- Carries a battery's management board and main fuse in front of two cell rows; dry; 10,000 a year.
- Datum: midway between the rows, x right, y up, z forward from the tray's seat.
- Eight posts with M4 nuts: (-191, -72), (-191, 48), (-1, -48), (-1, 72), (1, -72), (1, 48), (191, -48), (191, 72). Each row may sit 0.5 off its place.
- Board 280 x 130, centred on (26, 57), on M3 standoffs at x = -107, 24, 159 and y = -1, 115.
- Fuse holder: M4 at (-130, -63) and (-38, -63); its nuts are tightened to 6 N·m.
- Cable ties needed at (-60, -30), (-185, -30), (100, -62), (-185, -63), and upright at (-156, 85), (-174, 85).
- Insulating covers on the rows lie 9 behind the seat. Terminal covers start at y = ±155 and must come off with the tray in place.

This is a flat carrier with many holes, so I stamp it from 1.2 mm galvanised sheet in a progressive die. It needs no paint.

It measures 400 x 218 mm, from y = -88 to 130. That holds the board and stops 25 mm short of the upper terminal cover. The long edges are folded back into lips, 8 mm deep overall, as a plain 1.2 mm sheet of this size would flex when connectors are pushed in. They end 2.2 mm in front of the row covers.

The eight mounting holes are 5.5 mm for M4 screws, so each row may sit 0.75 mm off its place, and the two rows 1.5 mm off each other. Standoffs and nuts are clinched into 4.2 and 5.4 mm holes, and every screw goes in from the front. The fuse nuts' torque puts only 6,000 / 92 = 65 N on each holder screw.

For the cables, six bridges are raised from the sheet itself, 20 long and 5 wide, and a tie passes under each. That saves six bought mounts.

CAD program (CadQuery, mm):

```python
"""BMS tray."""

import cadquery as cq

CLEAR = {3: 3.4, 4: 4.5, 5: 5.5, 6: 6.6, 8: 9}
CLINCH_HOLE = {3: 4.2, 4: 5.4, 5: 6.4, 6: 8.7}
CELL_L = 160
LINER = 1
END_FLANGE_T = 2.5
END_INSIDE = CELL_L / 2 + 2 * LINER
SIDE_X = END_INSIDE + END_FLANGE_T  # inner face of a side plate
LUG_HOLE = 10.5
STAGGER = 12
POST_OFF = 60
ROW_PITCH = 192
TRAY_HALF, TRAY_LOW, TRAY_HIGH, TRAY_T, TRAY_LIP = 200, -88, 130, 1.2, 8
TRAY_SCREWS = [(row * ROW_PITCH / 2 + s * (SIDE_X + LUG_HOLE), y + s * STAGGER) for row in (-1, 1) for s in (-1, 1) for y in (-POST_OFF, POST_OFF)]
TIE_BRIDGES = [(-60, -30, 0), (-185, -30, 0), (100, -62, 0), (-156, 85, 90), (-185, -63, 0), (-174, 85, 90)]  # x, y, turn
BRIDGE_L, BRIDGE_W, BRIDGE_H = 20, 5, 3.5
BMS_AT = (26, 57)
BMS_POSTS = [(x, y) for x in (-133, -2, 133) for y in (-58, 58)]
FUSE_AT = (-84, -63)
HOLDER_SCREWS = 92


def rod(d, z0, z1, places=((0, 0),)):
    """Upright cylinders or bores."""
    return cq.Workplane("XY", origin=(0, 0, z0)).pushPoints(places).circle(d / 2).extrude(z1 - z0)


def around(centre, places):
    return [(centre[0] + x, centre[1] + y) for x, y in places]


HOLDER_HOLES = [(s * HOLDER_SCREWS / 2, 0) for s in (-1, 1)]

tray = (
    cq.Workplane("YZ")
    .polyline([
        (TRAY_HIGH, TRAY_T - TRAY_LIP),
        (TRAY_HIGH, TRAY_T),
        (TRAY_LOW, TRAY_T),
        (TRAY_LOW, TRAY_T - TRAY_LIP),
        (TRAY_LOW + TRAY_T, TRAY_T - TRAY_LIP),
        (TRAY_LOW + TRAY_T, 0),
        (TRAY_HIGH - TRAY_T, 0),
        (TRAY_HIGH - TRAY_T, TRAY_T - TRAY_LIP),
    ])
    .close()
    .extrude(TRAY_HALF, both=True)
    .edges("|X").edges(">>Z[-2]").fillet(TRAY_T)  # inside of the bends
    .edges("|X and >Z").fillet(2 * TRAY_T)  # outside of the bends
)

# bridges for cable ties
x = BRIDGE_L / 2
bridge = (
    cq.Workplane("XZ")
    .polyline([(-x, 0), (x, 0), (x - BRIDGE_H, BRIDGE_H), (BRIDGE_H - x, BRIDGE_H)])
    .close()
    .extrude(BRIDGE_W / 2, both=True)
)
for u, v, turn in TIE_BRIDGES:
    turned = bridge.rotate((0, 0, 0), (0, 0, 1), turn)
    tray = tray.union(turned.translate((u, v, TRAY_T))).cut(turned.translate((u, v, 0)))

tray = (
    tray
    .cut(rod(CLEAR[5], 0, TRAY_T, TRAY_SCREWS))  # M4, with room for the play between the rows
    .cut(rod(CLINCH_HOLE[3], 0, TRAY_T, around(BMS_AT, BMS_POSTS)))
    .cut(rod(CLINCH_HOLE[4], 0, TRAY_T, around(FUSE_AT, HOLDER_HOLES)))
)

result = tray
```
